Close the bottom of a small oil vapour diffusion pump and pass 250 W into its polyphenyl ether. About 15 ml of fluid stays in the boiler in running and must cover the heated surface, which may carry at most 4 W/cm².

Heights start at the shoulder in the stainless body tube. Below it is a 55 mm counterbore, 3 mm deep; above it the bore is 52.93 mm. A blind heater tube, 12.4 mm outside, enters level from the front at height 8 mm. It ends 22 mm behind the pump's axis, and its heated length starts 24 mm in front.

A removable jet stack stands at height 0 and must be centred within 0.2 mm. Its skirt is 48.8 mm inside and 51.8 mm outside, with three 5 mm oil return holes centred at 4 mm and, at the front, a 13 mm slot, open at the foot, which straddles the heater tube.

The fluid reaches 280 °C, with vacuum above the part and air below. We need 1,500 a year, all helium tight.

A plain floor would offer only the bore's 22 cm², so 250 W would load it at 11 W/cm². I use a copper block, 47.3 mm across and 16 mm high, with ten milled channels. They bring the surface to about 70 cm², or 3.6 W/cm².

The channels are 4 mm wide and 14.5 mm deep, with ribs of 4 mm between them. They stop 1.8 mm short of the heater hole. That hole is 12.5 mm, which leaves 0.05 mm a side for brazing filler.

Filling to the block's top takes about 10 ml (35 ml of bore, less 21 ml of block and 4 ml of skirt), so 15 ml covers it.

A 48.5 mm pilot centres the skirt with 0.15 mm a side. It is 1.5 mm high, level with the lowest edge of the return holes, so it does not block them.

The 54.9 mm disc fills the counterbore but for 0.05 mm a side, which is brazed to make it helium tight. Air pressure pushes it onto the shoulder. The part is turned, cross bored, milled and nickel plated.

CAD program (CadQuery, mm):

```python
"""Boiler floor."""

import cadquery as cq

SLIP = 0.1
BODY_Z = 4
FLOOR_T = 3
END_SEAT = 55
FLOOR_Z = BODY_Z + FLOOR_T
BLOCK_D, BLOCK_H, PILOT_D, PILOT_H = 47.3, 16, 48.5, 1.5
CHANNEL_W, CHANNEL_PITCH, CHANNELS, CHANNEL_X = 3.97, 8, 5, 10
HEATER_Z = 15
WELL_D = 12.5

FLOOR_OUT = [((END_SEAT - SLIP) / 2, -FLOOR_T), ((END_SEAT - SLIP) / 2, 0), (PILOT_D / 2, 0), (PILOT_D / 2, PILOT_H),
             (BLOCK_D / 2, PILOT_H), (BLOCK_D / 2, BLOCK_H)]

# its fins spread the heat into the fluid, and its pilot centres the jet stack
floor = (
    cq.Workplane("XZ")
    .polyline([(0, -FLOOR_T), *FLOOR_OUT, (0, BLOCK_H)])
    .close()
    .revolve(360, (0, 0, 0), (0, 1, 0))
)

channels = (
    cq.Workplane("XY", origin=(0, 0, PILOT_H))
    .rarray(2 * CHANNEL_X + BLOCK_D, CHANNEL_PITCH, 2, CHANNELS)
    .slot2D(BLOCK_D + CHANNEL_W, CHANNEL_W)
    .extrude(BLOCK_H)
)

well = (
    cq.Workplane("XZ", origin=(0, 0, HEATER_Z - FLOOR_Z))
    .circle(WELL_D / 2)
    .extrude(END_SEAT, both=True)
)

result = floor.cut(channels).cut(well)
```
